A toy rover needs a blue warning beacon on its wooden roof. It doesn't light up, but it should catch the light of the room. Datum: the roof's surface on the beacon's axis, z up.

- The roof has a hole 5.1 mm across and 10 deep.
- A loose bright ring, 8.4 outside, 5.2 bore and 0.76 thick, lies on the roof. The beacon must hold it down for good.
- An antenna's foot, 1.5 high, begins 4.8 mm from the axis on one side.
- Nothing limits the height closely: the tray leaves 52 mm above the roof.
- A child of three may grip the beacon and pull with 67 N; it must stay in.
- The toy is dropped from 0.91 m, also on its roof, and no splinters may form.
- 20,000 a year.

Polycarbonate is clear enough to glow when tinted blue, and it survives a fall on the roof without splintering. A polished mould gives the gloss without further work.

The dome is 8.4 mm across, like the ring, which it traps against the roof. It is 6.1 mm high, with sides that taper 4.5° and a rounded shoulder, so it is hard to grip and draws from the mould.

A stem 5 mm thick and 10 long is moulded on. With the ring beneath, 9.2 mm of it enters the wood and leaves room for surplus glue at the bottom. A 67 N pull then loads the glue by 67 / (π × 5 × 9.2) = 0.5 N/mm². A core 2.8 mm wide runs up the stem and 3 mm into the dome. It thins the thickest part, which would otherwise sink or show bubbles through the clear plastic.

CAD program (FreeCAD, mm):

```python
"""Beacon dome. Its origin is on its base, which lies on the ring, 0.76 above the roof."""

from math import atan2, cos, radians, sin, sqrt, tan
import FreeCAD as App
import Part
from FreeCAD import Vector

DRAFT = 1
DOME_TAPER = 4  # reckoned over the whole height; the sides end DOME_CROWN lower, so they lean 4.5
DOME_D, DOME_H, DOME_SHOULDER_R, DOME_CROWN = 8.4, 6.1, 3.3, 0.7
DOME_STEM_D, DOME_STEM_L, DOME_CORE_D, DOME_CORE_TOP = 5, 10, 2.8, 3
CORE_TOP_R = 1
LEAD_IN = 0.3


def rise(length, angle):
    return length * tan(radians(angle))


def arc(centre, start, end):
    """The shorter arc about centre from start to end."""
    middle = (start - centre) + (end - centre)
    middle.normalize()
    return Part.Arc(start, centre + middle * (start - centre).Length, end).toShape()


r, stem, core = DOME_D / 2, DOME_STEM_D / 2, DOME_CORE_D / 2
shoulder = Vector(r - rise(DOME_H, DOME_TAPER), 0, DOME_H - DOME_CROWN)
top = Vector(0, 0, DOME_H)
foot = Vector(r, 0, 0)

# The crown is a sphere through the top and the sharp shoulder
crown_r = (shoulder.x ** 2 + DOME_CROWN ** 2) / (2 * DOME_CROWN)
crown_centre = Vector(0, 0, DOME_H - crown_r)

# The shoulder's round touches the side and the crown from within
lean = atan2(r - shoulder.x, shoulder.z)
up = Vector(-sin(lean), 0, cos(lean))
out = Vector(cos(lean), 0, sin(lean))
offset = foot - out * DOME_SHOULDER_R - crown_centre
along = offset.dot(up)
t = -along + sqrt(along ** 2 - offset.dot(offset) + (crown_r - DOME_SHOULDER_R) ** 2)
round_centre = foot - out * DOME_SHOULDER_R + up * t
side_end = foot + up * t
crown_end = crown_centre + (round_centre - crown_centre) * (crown_r / (crown_r - DOME_SHOULDER_R))

# The round at the top of the core
core_tip = core - rise(DOME_STEM_L + DOME_CORE_TOP, DRAFT)
core_centre = Vector(core_tip - rise(CORE_TOP_R, (90 - DRAFT) / 2), 0, DOME_CORE_TOP - CORE_TOP_R)
core_side_end = core_centre + Vector(cos(radians(DRAFT)), 0, sin(radians(DRAFT))) * CORE_TOP_R
core_top_end = core_centre + Vector(0, 0, CORE_TOP_R)

tip = stem - rise(DOME_STEM_L, DRAFT / 2)
outside = Part.makePolygon([
    side_end,
    foot,
    Vector(stem, 0, 0),
    Vector(tip, 0, LEAD_IN - DOME_STEM_L),
    Vector(tip - LEAD_IN, 0, -DOME_STEM_L),
    Vector(core, 0, -DOME_STEM_L),
    core_side_end,
])
inside = Part.makePolygon([core_top_end, Vector(0, 0, DOME_CORE_TOP), top])
section = Part.Wire(
    [arc(crown_centre, top, crown_end), arc(round_centre, crown_end, side_end)]
    + outside.Edges
    + [arc(core_centre, core_side_end, core_top_end)]
    + inside.Edges
)
dome = Part.Face(section).revolve(Vector(0, 0, 0), Vector(0, 0, 1), 360)

result = dome
Part.show(result)
```
